Two push rods bend every knuckle of a robot hand. Each pulls on a steel eye, and this lining lets the eye turn on its shaft.

Measured along the shaft from the finger segment's side wall, in mm:
- the eye, 3 thick with a 4 bore and 6.2 across, lies from 0.6 to 3.6;
- a screw head closes the shaft at 3.7.

The shaft is stainless steel, 2.97 in diameter. The eye swings about 97° and must rub neither on the aluminium wall nor loosely along the shaft. Rod force reaches 98 N, pull or push. There is little grease and some dust. Needed: 2,000 a year.

Steel on steel with little grease would gall, so the eye gets a bush of phosphor bronze, turned from bar. The same piece has to keep the eye off the wall, which a plain sleeve wouldn't do.

It therefore has a flange, 5 mm across and 0.5 mm thick, on the wall side. That fills the 0.6 mm gap but for 0.1 mm, so bronze touches the wall before the eye does. The seat is 3 mm long and ends level with the eye's outer face, 0.1 mm short of the screw head.

The seat is 4.02 mm in diameter, pressed into the 4 mm bore, with a 0.2 mm chamfer to start it. The 3 mm bore runs through the flange too, so 3.5 mm of length carries the rod: 98/(3 × 3.5) = 9 MPa.

CAD program (CadQuery, mm):

```python
"""Eye bush. z = 0 is the eye's face toward the wall, 0.6 from the wall; z runs outward along the shaft."""

import cadquery as cq

SHAFT_D = 3
EYE_BORE = 4
EYE_BUSH_L = 3.5
EYE_BUSH_FLANGE = (5, 0.5)
PRESS = 0.02


def bush(d, length, flange, t):
    """For a shaft of SHAFT_D; its seat is pressed into a bore of d, and its flange lies below z = 0."""
    bore, seat = SHAFT_D / 2, (d + PRESS) / 2
    return (
        cq.Workplane("XZ")
        .polyline([
            (bore, -t),
            (flange / 2, -t),
            (flange / 2, 0),
            (seat, 0),
            (seat, length - 0.2),
            (seat - 0.2, length),
            (bore, length),
        ])
        .close()
        .revolve(360, (0, 0), (0, 1))
    )


result = bush(EYE_BORE, EYE_BUSH_L - EYE_BUSH_FLANGE[1], *EYE_BUSH_FLANGE)
```
